The petrol tank of a slope mower is a steel cylinder, 168 mm outside with a 1.9 mm wall. It needs a neck for filling and for the cap.

- The neck stands radially on the shell, over a 38.8 mm hole, and is welded in fuel-tight.
- The bought cap has an M42 × 2 female thread, 14 mm deep, and seals with a gasket on the neck's top face. Its skirt is 70 mm across and comes down as far as the thread. It must turn freely, at least 15 mm clear of the shell.
- A fuel strainer, 22 mm across and 40 mm long, is fed into the tank through the neck on its hose, after welding.
- Nothing may keep the cap from closing fully on the gasket.
- 300 a year.

Everything here is round and one end is threaded, so the neck is turned from thick S235 tube, a steel that welds readily to the shell. It is 43 mm long.

The bore is 33 mm, which lets the 22 mm strainer pass with its hose. At the lower end a 38 mm spigot, 8 mm long, drops into the shell's hole and centres the neck. Above it a 44 mm shoulder rests on the crown of the cylinder and sets the height. The curved shell falls away by about 3 mm at the shoulder's sides, and the weld fills that gap.

The M42 × 2 thread is 14 mm long and starts 21 mm above the shell's crown, so the cap's skirt turns clear of the tank. Below the thread a 39 mm relief, 4 mm long, lets the tool run out, and the cap can screw down fully onto its gasket. The top face stays flat for sealing.

CAD program (CadQuery, mm):

```python
"""Filler neck. z = 0 is the tank's axis, so the shell's crown lies at z = 84; the thread is at the top."""

import cadquery as cq

edge = 0.5
lead = 1.3

# The half section (r, z), anticlockwise, with its square outside corners chamfered
neck = (
    cq.Workplane("XZ")
    .polyline([
        (16.5, 76 + edge), (16.5 + edge, 76),
        (19 - edge, 76), (19, 76 + edge),
        (19, 84),
        (22 - edge, 84), (22, 84 + edge),
        (22, 101 - edge), (22 - edge, 101),
        (19.5, 101),
        (19.5, 105),
        (21 - edge, 105), (21, 105 + edge),
        (21, 119 - lead), (21 - lead, 119),
        (16.5 + edge, 119), (16.5, 119 - edge),
    ])
    .close()
    .revolve(360, (0, 0, 0), (0, 1, 0))
)

result = neck
```
